An electrician should be able to see the end of one fuse, 17 mm below the roof of a fused plug for live busbar trunking, without opening the plug. The roof is flame-retardant polycarbonate, 2.5 mm thick and level, with an opening of 12 x 16 mm and 1.5 mm corners; from the opening's centre it stays level for 8.8 mm toward the box's side and at least 13 mm the other ways, and nothing may stand more than 6 mm above it. The window must keep IP55 and 500 V insulation with air at 40 °C outside and about 73 °C inside, must not come off by hand, and is needed 20,000 times a year.

The window has to be clear, tight and permanent, because live parts lie under it. I mould it in transparent amber flame-retardant polycarbonate. That is the roof's own plastic, so the two can be welded by ultrasound with no glue or seal.

A flange of 16 x 20 mm overlaps the roof by 2 mm all round. Its edge is 8 mm from the centre on the near side, just inside the 8.8 mm of level roof. A ridge 0.3 mm high runs round its underside, 0.4 mm outside the opening, and melts to form a continuous weld. A spigot of 11.6 x 15.6 mm, 0.8 mm deep, centres the window with 0.2 mm a side.

The flange is 1.3 mm thick. The pane is sunk 0.3 mm, so a flat surface rubs on the rim and not on the pane. With the spigot, 1.8 mm of plastic remains over the opening. Two low rings mark the pane. The mould parts under the flange and is polished.

The model, in FreeCAD:

```python
"""Window."""

import math

import FreeCAD as App
import Part
from FreeCAD import Vector

WINDOW = (16, 20)
WINDOW_HOLE = (12, 16)
WINDOW_T = 1.3
RIDGE, RIDGE_W = 0.3, 0.4  # the energy directors of the ultrasonic welds, drawn unmelted


def rectangle(width, length, z):
    x, y = width / 2, length / 2
    return Part.makePolygon([Vector(-x, -y, z), Vector(x, -y, z), Vector(x, y, z), Vector(-x, y, z), Vector(-x, -y, z)])


def rounded_rectangle(width, length, radius, z):
    x, y = width / 2, length / 2
    cx, cy = x - radius, y - radius
    up = Vector(0, 0, 1)
    return Part.Wire([
        Part.makeLine(Vector(x, -cy, z), Vector(x, cy, z)),
        Part.makeCircle(radius, Vector(cx, cy, z), up, 0, 90),
        Part.makeLine(Vector(cx, y, z), Vector(-cx, y, z)),
        Part.makeCircle(radius, Vector(-cx, cy, z), up, 90, 180),
        Part.makeLine(Vector(-x, cy, z), Vector(-x, -cy, z)),
        Part.makeCircle(radius, Vector(-cx, -cy, z), up, 180, 270),
        Part.makeLine(Vector(-cx, -y, z), Vector(cx, -y, z)),
        Part.makeCircle(radius, Vector(cx, -cy, z), up, 270, 360),
    ])


def ridge(size):
    """An energy director that runs round a rectangle."""
    width, length = size
    tip_w = RIDGE_W - 2 * RIDGE * math.tan(math.radians(30))
    outer = Part.makeLoft([rectangle(width + RIDGE_W, length + RIDGE_W, 0), rectangle(width + tip_w, length + tip_w, -RIDGE)], True, True)
    inner = Part.makeLoft([rectangle(width - RIDGE_W, length - RIDGE_W, 0), rectangle(width - tip_w, length - tip_w, -RIDGE)], True, True)
    return outer.cut(inner)


inset = WINDOW_T * math.tan(math.radians(5))
window = Part.makeLoft([
    rounded_rectangle(*WINDOW, 3, 0),
    rounded_rectangle(WINDOW[0] - 2 * inset, WINDOW[1] - 2 * inset, 3 - inset, WINDOW_T),
], True, True)
window = window.makeFillet(0.6, [e for e in window.Edges if e.CenterOfMass.z > WINDOW_T - 0.01])

# spigot that sets it for welding
spigot = Part.Face(rounded_rectangle(WINDOW_HOLE[0] - 0.4, WINDOW_HOLE[1] - 0.4, 1.3, 0)).extrude(Vector(0, 0, -0.8))
window = window.fuse(spigot).fuse(ridge([side + 1.2 for side in WINDOW_HOLE]))

# sunk pane
pane = Part.Face(rounded_rectangle(WINDOW[0] - 3, WINDOW[1] - 3, 1.5, WINDOW_T)).extrude(Vector(0, 0, -0.3))
window = window.cut(pane)

# two rings
for y in (-4.5, 4.5):
    base = Vector(0, y, WINDOW_T - 0.3)
    window = window.fuse(Part.makeCylinder(2.6, 0.2, base).cut(Part.makeCylinder(1.9, 0.2, base)))

result = window.removeSplitter()
Part.show(result)
```
